Fibre-stripping pliers have two flat arms that cross on a pivot; this is the upper one, and it is held both shut and open by parts on the other arm. Positions are from the pivot centre with the jaws shut, x towards the handles, mating face at z = 0.

- Grips a 6.02 mm pin tightly.
- Forms half of a 1.0 mm hole at x = −21.3 and of a 0.14 mm hole at x = −15.
- Seats a coil, 8 mm outside and 6.2 mm inside, at (12.5, 3.0); its axis lies at z = 0.
- Meets a stop screw at (36.4, 7.7), 1.8 mm up, pushing at 99.8° with 810 N.
- Opened 2.5°, rests on a strut end 8.6 mm from (27.3, −0.4), lying at 239°.
- Opened 14.5°, stops on a 3.5 mm radius hub at that centre, with 660 N.
- Handle fits a 16.8 mm wide grip from (44.2, 16.1), heading 4°, bending down at 195 mm radius, 92 mm long.
- Hand load: 300 N at 100 mm.
- Yearly need: 50,000.

Stop screw and latch both meet this arm's outline, so a blanked profile does most of the work. It is 2.5 mm C45 strip, hardened to about 52 HRC, ground and blackened.

The inner edge runs straight past the stop screw and square to it. The die rounds the outer corner by 0.35 mm, which leaves 2.15 mm of flat; the screw's axis at 1.8 mm lands on it. Bending is highest here: 300 × 63 / 64.5 mm³ = 290 MPa.

Behind and below the pivot a heel ends in a hook. Its seat is square to the line from the strut's centre, so the spring's push goes along the strut and hardly turns it. The hook's rounded tip meets the hub at full opening.

The jaw has two 80° Vs with half-round seats, sloped back to a 56° edge at the foot of each seat. A tongue in the window holds the coil. The bore is chamfered 0.1 mm on the outer face to lead the pin in, and the 13 mm tang has two 3.5 mm holes to key the grip.

CAD program (CadQuery, mm):

```python
"""Front arm."""

import math
import cadquery as cq

ARM_T = 2.5
EDGE_R = 0.35  # die roll on the outer face; no wider than die and face grinding leave it
LATCHED, OPENING = 2.5, 12  # degrees from shut to latched, and from there to wide open
TANG_W = 13
TANG_KINK = 5  # inside the grip's mouth, where the tang starts to follow the grip
KEY_D, KEY_AT = 3.5, (25, 60)  # holes that key a grip to its tang
TIP_X, LAND_Y, CHEEK_Y = -26.4, 1, 2.5
JACKET, COATING = (-21.3, 1.0), (-15, 0.14)  # place and diameter of the round hole that the shut seats form
NOTCH_ANGLE, BEVEL_RUN = 80, 1.7  # of the V that leads into each seat
WHEEL_CLEAR = 0.02  # the tip of the V's wheel stays off the seat, which is broached instead of spark-eroded
EDGE_STOCK, WHEEL_Y = 0.3, 4.3  # left on the blank's land, and where the form runs out
BORE = 6
BORE_CHAMFER = 0.1  # leads the pin in, and clears the radius under its head
SPRING_X = 12.4
SPRING_L = 7
WINDOW_IN, WINDOW_OUT, WINDOW_BOW, WINDOW_R = 7.6, 17, 0.6, 1
TONGUE_W, TONGUE_TIP, TONGUE_H, TONGUE_R = 3.6, 3.2, 2.5, 1  # a tongue reaches past the closed turns at each end of the coil
LATCH_AT, LATCH_AIM = (27.3, -0.4), 239
NOSE_X = 8.6
CURVED = ((44.2, 16.1), 4, 195)
GRIP_L = 83.5  # to the centre of the round end


def frame(x, y, turn=0):
    """A frame at (x, y), turned about z."""
    return cq.Location((x, y, 0), (0, 0, 1), turn)


def spot(place, x, y):
    """The point (x, y) of a placed frame."""
    return (place * frame(x, y)).toTuple()[0][:2]


def on_grip(grip, s):
    """The frame on a grip's middle line, s from its mouth."""
    mouth, heading, radius = grip
    return frame(*mouth, heading) * frame(0, -radius, -math.degrees(s / radius)) * frame(0, radius)


def tang(grip):
    """Corners (x, y, radius) of a tang: out along its -y edge and back along the other."""
    lead, edges = 2, []
    start, end = on_grip(grip, TANG_KINK + lead), on_grip(grip, GRIP_L)
    for y in (-TANG_W / 2, TANG_W / 2):
        radius = grip[2] + y
        reach = radius * math.tan((GRIP_L - TANG_KINK - lead) / grip[2] / 2)
        edges.append([(*spot(start, -lead, y), 20), (*spot(start, reach, y), radius), (*spot(end, TANG_W / 2, y), TANG_W / 2 - 0.5)])
    return edges[0] + edges[1][::-1]


def window(place):
    """Corners of a spring window with seat and tongue at its +y end. Its far end lines up with the other arm's seat when the jaws are open."""
    seat, foot, top = SPRING_L / 2, TONGUE_W / 2, TONGUE_TIP / 2
    tongue = [(SPRING_X + x, y, TONGUE_R) for x, y in ((foot, seat), (top, seat - TONGUE_H), (-top, seat - TONGUE_H), (-foot, seat))]
    near = [(WINDOW_OUT, seat, WINDOW_R), *tongue, (WINDOW_IN, seat, WINDOW_R)]
    far = [(WINDOW_IN, -seat, 1.5), (WINDOW_OUT, -seat, 1.2)]
    bow = [(WINDOW_OUT + WINDOW_BOW, 0, 12)]
    return [(*spot(place * frame(0, 0, -turn), x, y), r) for corners, turn in ((near, 0), (far, OPENING), (bow, OPENING / 2)) for x, y, r in corners]


def notch(x, hole, top):
    """A V in the front jaw's mating face, drawn up to y = top; its tip lies in the seat."""
    half = math.radians(NOTCH_ANGLE / 2)
    root = WHEEL_CLEAR - hole / 2
    mouth = (top - root) * math.tan(half)
    return [(x - mouth, top), (x, root), (x + mouth, top)]


SHUT = frame(0, 0, -LATCHED)
LATCH_PLACE = frame(*LATCH_AT, LATCH_AIM)
JAW = [(-7.4, 9.3, 6), (-9.7, CHEEK_Y, 2.5), (-13.4, CHEEK_Y, 1), (-14.4, LAND_Y + EDGE_STOCK, 1), (TIP_X, LAND_Y + EDGE_STOCK, 0.6), (TIP_X, -1.8, 1.2), (-11.5, -9.6, 70)]
HOOK = [(*spot(SHUT * LATCH_PLACE, NOSE_X, y), r) for y, r in ((2.1, 0.7), (-2.9, 1))]
THROAT = (22.7, 5.3)
FRONT_OUTLINE = [*JAW, (20.5, -13.6, 6), *HOOK, (21.6, -3.5, 10), (*THROAT, 2.5), *tang(CURVED), (9.5, 14.8, 80)]
FORM_WHEEL = [(TIP_X - 1, WHEEL_Y), (TIP_X - 1, LAND_Y), *notch(*JACKET, LAND_Y), *notch(*COATING, LAND_Y)[:2], notch(*COATING, WHEEL_Y)[2]]


def rounded(corners):
    """A sketch from corners (x, y, radius)."""
    points = [c[:2] for c in corners]
    sketch = cq.Sketch().polygon([*points, points[0]])
    for x, y, radius in corners:
        sketch.reset().vertices(cq.selectors.NearestToPointSelector((x, y, 0))).fillet(radius)
    return sketch.reset()


def key_holes(grip):
    return [spot(on_grip(grip, s), 0, 0) for s in KEY_AT]


def blank(outline, spring_window, grip):
    """An arm's plate with its window, die roll and key holes, on the +z side of the mating plane."""
    opening = cq.Workplane("XY").placeSketch(rounded(spring_window)).extrude(ARM_T)
    keys = cq.Workplane("XY").pushPoints(key_holes(grip)).circle(KEY_D / 2).extrude(ARM_T)
    return (
        cq.Workplane("XY")
        .placeSketch(rounded(outline))
        .extrude(ARM_T)
        .cut(opening)
        .faces(">Z")
        .edges()
        .fillet(EDGE_R)
        .cut(keys)
    )


def arm(outline, spring_window, grip):
    """The plate with its pivot bore and its bevelled notches: two Vs, each with a half-round seat at its foot."""
    part = (
        blank(outline, spring_window, grip)
        .faces(">Z")
        .workplane(origin=(0, 0, ARM_T))
        .cskHole(BORE, BORE + 2 * BORE_CHAMFER, 90)
    )
    profiles = [cq.Workplane("XY").polyline(FORM_WHEEL).close()]
    for x, hole in (JACKET, COATING):
        profiles.append(cq.Workplane("XY").center(x, LAND_Y / 2).slot2D(LAND_Y + hole, hole, 90))
    for profile in profiles:
        cutter = cq.Solid.extrudeLinear(profile.val(), [], cq.Vector(0, -BEVEL_RUN, ARM_T))
        part = part.cut(cq.Workplane(obj=cutter))
    return part


result = arm(FRONT_OUTLINE, window(SHUT), CURVED)
```
